- Function: turn a press shaft when a nut pushes it sideways.
- Datum: the nut's swivel axis, at mid height.
- Nut: a cylinder Ø41.92 × 50, kept by two rings whose inner faces are 40.1 mm apart.
- Press shaft: Ø42, plain, parallel to the swivel axis and 55 mm from it. It must be gripped at any angle.
- Screw: passes through the nut square to the swivel axis. The lever swings from −14° to +12° about square. At −14°, behind the nut the screw is Ø14 from 12.5 to 24.5 mm, Ø9 to 42 mm, then Ø20. Ahead it is Ø12, with a Ø15 stop washer from 37.2 mm, which leans toward the press shaft and enters the lever as the nut advances.
- The press frame's face is 50 mm beyond the shaft's axis.
- Load: 440 N at the nut, about 24 Nm at the shaft.
- Open to paper dust; greased from the screw's free end.
- 120 a year.

The shaft is plain, so friction has to carry 24 Nm at any angle. A 4 mm slit opens the Ø42 bore, and an M8 × 40 screw closes it, 29 mm beyond the shaft's axis. At 15 kN and friction 0.1 the grip is 15,000 × 0.1 × 0.042 = 63 Nm, less what bends the halves. The slit runs 5 mm past the bore toward the nut to let them bend.

The body is C45, 68 × 132 × 40, blackened. Both bores are Ø42 and finished in one set-up, which keeps them parallel; the slit is sawn last.

A Ø30 passage clears the tilted screw. At the far mouth it is drawn out 5 mm toward the shaft, 10 mm deep. Just after the nut starts, the washer's edge lies 15.9 mm off the passage's centre and would hit a plain 15 mm radius.

CAD program (build123d, mm):

```python
"""Lever. It lies about the nut's axis, Z; the spindle passes along X."""

from collections import namedtuple
from math import hypot, radians, tan
from build123d import *

Tap = namedtuple("Tap", "d pitch depth drilled")  # a tapped hole: thread, its pitch, its depth, the depth of the tap drill
EDGE = 0.5  # broken edges and lead-ins
CLEAR = {2: 2.4, 2.5: 2.9, 3: 3.4, 5: 5.5, 8: 9}  # ISO 273, medium
LEVER_W, LEVER_T, LEVER_HEEL, LEVER_TOE, ARM = 68, 40, 38, 94, 55
CLAMP_D = 42  # H7, for the host machine's shaft
SLIT_W, SLIT_RELIEF = 4, 5
PASSAGE_D = 30
FLARE, FLARE_DEPTH = 5, 10  # the far mouth is drawn out toward the clamp bore, where the stop washer passes
CLAMP_SCREW_AT, CLAMP_COUNTERBORE_D = 84, 14
CLAMP_SEAT, CLAMP_TAP = 18, Tap(8, 1.25, 25, 29)  # both from the slit's middle
NUT_D = 42


def chamfered(points):
    """(d, z) points; a third number breaks that corner by so much."""
    out = []
    for i, (d, z, *edge) in enumerate(points):
        for d2, z2, *_ in (points[i - 1], points[(i + 1) % len(points)]) if edge else ():
            share = edge[0] / hypot((d2 - d) / 2, z2 - z)
            out.append((d + (d2 - d) * share, z + (z2 - z) * share))
        out += [] if edge else [(d, z)]
    return out


def half_section(points):
    """The sketch of a turned piece about Z, through (d, z) points."""
    with BuildSketch(Plane.XZ) as section:
        with BuildLine():
            Polyline([(d / 2, z) for d, z in chamfered(points)], close=True)
        make_face()
    return section.sketch


def drill_point(d):
    return d / 2 / tan(radians(59))


def tapped_hole(tap, flat=False):
    """A blind tapped hole that runs down from z = 0, to a drill's point or a flat floor."""
    core = tap.d - tap.pitch
    point = 0 if flat else drill_point(core)
    with BuildPart() as hole:
        revolve(half_section([(0, 0), (tap.d, 0), (tap.d, -tap.depth), (core, -tap.depth), (core, -tap.drilled), (0, -tap.drilled - point)]), Axis.Z)
    return hole.part


with BuildPart() as lever:
    with Locations((0, -LEVER_HEEL)):
        Box(LEVER_W, LEVER_HEEL + LEVER_TOE, LEVER_T, align=(Align.CENTER, Align.MIN, Align.CENTER))
    chamfer(lever.edges().filter_by(Axis.Z), EDGE)
    chamfer(lever.faces().filter_by(Axis.Z).edges(), EDGE)
    for y, d in ((0, NUT_D), (ARM, CLAMP_D)):
        with Locations((0, y, LEVER_T / 2), Location((0, y, -LEVER_T / 2), (180, 0, 0))):
            CounterSinkHole(d / 2, d / 2 + EDGE, counter_sink_angle=90)
    with Locations(Location((-LEVER_W / 2, 0, 0), (0, -90, 0))):
        CounterSinkHole(PASSAGE_D / 2, PASSAGE_D / 2 + EDGE, counter_sink_angle=90)
    with BuildSketch(Plane.YZ.offset(LEVER_W / 2)):
        with Locations((FLARE / 2, 0)):
            SlotCenterToCenter(FLARE, PASSAGE_D)
    extrude(amount=-FLARE_DEPTH, mode=Mode.SUBTRACT)
    with Locations(Location((-LEVER_W / 2, CLAMP_SCREW_AT, 0), (0, -90, 0))):
        CounterBoreHole(CLEAR[8] / 2, CLAMP_COUNTERBORE_D / 2, LEVER_W / 2 - CLAMP_SEAT, depth=LEVER_W / 2)
    with Locations(Location((0, CLAMP_SCREW_AT, 0), (0, -90, 0))):
        add(tapped_hole(CLAMP_TAP), mode=Mode.SUBTRACT)
    with Locations((0, ARM - CLAMP_D / 2 - SLIT_RELIEF)):
        Box(SLIT_W, LEVER_TOE, LEVER_T, align=(Align.CENTER, Align.MIN, Align.CENTER), mode=Mode.SUBTRACT)

result = lever.part
```
